We need the right-hand side member of a walking robot's shank, between knee and ankle. The axes are 110 mm apart. Measured from the knee axis, with x to the rear and z up, each joint offers a disc 28 mm across whose face is 24 mm from the shank's mid-plane. Each disc has eight M2.5 threads on a 22 mm circle. On the right leg both discs are driven and have a 7.8 mm centre boss, 1.5 high. On the left leg the same part sits on two idler discs: they have no boss, but a screw head 6.9 mm across, which doesn't turn with the disc, stands 1.15 mm out of the middle. Both servos turn between the two sides: the knee's nose sweeps a radius of 22 mm, and the ankle's unit reaches up to z -61.5 when straight. The only tie between the sides is a cross plate at x -20, with M2.5 screws 15 mm from the mid-plane at z -29 and -53. The rear must stay open for folding. Loads are 250 N down with 150 N across, or 6 N·m of twist. Ten a year, indoors.

Twist governs this member, because no servo closes the channel and one short cross plate is all that ties the sides. An open sheet section stiffens with the cube of its thickness, so I take 3 mm 5052 where 2 mm would carry the screws: (3/2)³ = 3.4 times as stiff. It is laser-cut and bent once, on a 4 mm inside radius.

Both ends are round, 28 mm across like the discs, with eight 2.7 mm holes and an 8 mm pilot hole. The front flange runs only from z -58 to -24. That keeps it 3.5 mm above the straight ankle unit and outside the knee servo's sweep. Two 4.2 mm holes in it take clinch nuts. The rear edge has no flange, and two windows lighten the web.

I estimate 178 MPa under the full twist, against a yield of 193. That margin is thin and has to be tested.

The model, in CadQuery:

```python
"""Shank side right."""

import math
import cadquery as cq

MX64_FACE, MX64_HORN, MX64_CIRCLE, MX64_M = 24, 28, 22, 2.5
CLEAR = {2: 2.2, 2.5: 2.7, 3: 3.2}
CLINCH_HOLE, CLINCH_EDGE = 4.2, 5       # self-clinching nuts and standoffs, M2.5 and M3: hole, and its centre from an edge
CENTRE_HOLE = 8
SHANK = 110
SHEET_T, SHEET_R, SCREW_Y = 3, 4, 15       # no servo closes the shank's channel against twist, so it is thicker
SHANK_Y = MX64_FACE + SHEET_T
SHANK_FRONT, SHANK_FLANGE = -20, (-58, -24)
SHANK_BRACE_Z = (SHANK_FLANGE[0] + CLINCH_EDGE, SHANK_FLANGE[1] - CLINCH_EDGE)


def outline(plane, *corners):
    """A closed outline; a corner's third number is its radius."""
    points, marks = [cq.Vector(*c[:2]) for c in corners], []
    for k, (corner, p) in enumerate(zip(corners, points)):
        a, b = (points[k - 1] - p).normalized(), (points[(k + 1) % len(points)] - p).normalized()
        r, half = corner[2] if len(corner) > 2 else 0, a.getAngle(b) / 2
        marks.append([p + a * (r / math.tan(half)), p + (a + b).normalized() * (r / math.sin(half) - r), p + b * (r / math.tan(half))] if r else [p])
    end = marks[0][-1]
    path = plane.moveTo(end.x, end.y)
    for mark in marks[1:] + marks[:1]:
        if (mark[0] - end).Length > 1e-6:
            path = path.lineTo(mark[0].x, mark[0].y)
        if len(mark) == 3:
            path = path.threePointArc((mark[1].x, mark[1].y), (mark[2].x, mark[2].y))
        end = mark[-1]
    return path.close()


def beside(y):
    """The plane at y with x and z as its axes; an extrusion runs toward -y."""
    return cq.Workplane("XZ", origin=(0, y, 0))


def ring(diameter, count, start=0, centre=(0, 0)):
    angles = [math.radians(start + 360 * k / count) for k in range(count)]
    return [(centre[0] + diameter / 2 * math.cos(a), centre[1] + diameter / 2 * math.sin(a)) for a in angles]


def horn_holes(plane, centre=(0, 0)):
    """The Dynamixel horn's pattern: eight screws and the pilot."""
    return (
        plane.pushPoints(ring(MX64_CIRCLE, 8, centre=centre)).circle(CLEAR[MX64_M] / 2)
        .pushPoints([centre]).circle(CENTRE_HOLE / 2)
    )


def brace_flange(front, span, levels):
    """The flange of a shank side, with the holes of its clinch nuts."""
    t, y = SHEET_T, SHANK_Y
    end, low = front + SHEET_R + 2 * t, SCREW_Y - CLINCH_EDGE
    flange = outline(
        cq.Workplane("XY", origin=(0, 0, span[0])),
        (end, y), (front, y, SHEET_R + t), (front, low),
        (front + t, low), (front + t, y - t, SHEET_R), (end, y - t),
    ).extrude(span[1] - span[0])
    nuts = (
        cq.Workplane("YZ", origin=(front, 0, 0))
        .pushPoints([(SCREW_Y, z) for z in levels])
        .circle(CLINCH_HOLE / 2)
        .extrude(t)
    )
    return flange.cut(nuts)


def make_shank_side_right():
    r, edge = MX64_HORN / 2, SHANK_FRONT + SHEET_R + SHEET_T
    side = outline(beside(SHANK_Y), (-r, r, r), (-r, 0), (edge, SHANK_FLANGE[1] + 2), (edge, -SHANK + 14), (-r, -SHANK), (-r, -SHANK - r, r), (r, -SHANK - r, r),
                   (r, -SHANK + 16, 25), (11, -SHANK + 34, 25), (11, -45, 80), (r, 0), (r, r, r)).extrude(SHEET_T)
    windows = outline(beside(SHANK_Y), (-5.5, -18, 4), (7, -18, 4), (6, -50, 3), (-6.5, -50, 3))
    windows = outline(windows, (-7, -56, 2), (6.5, -56, 2), (6.5, -84, 2), (-7, -92, 2))
    horns = horn_holes(beside(SHANK_Y))
    horns = horn_holes(horns, (0, -SHANK))
    return (
        side
        .cut(windows.extrude(SHEET_T))
        .cut(horns.extrude(SHEET_T))
        .union(brace_flange(SHANK_FRONT, SHANK_FLANGE, SHANK_BRACE_Z))
    )


result = make_shank_side_right()
```
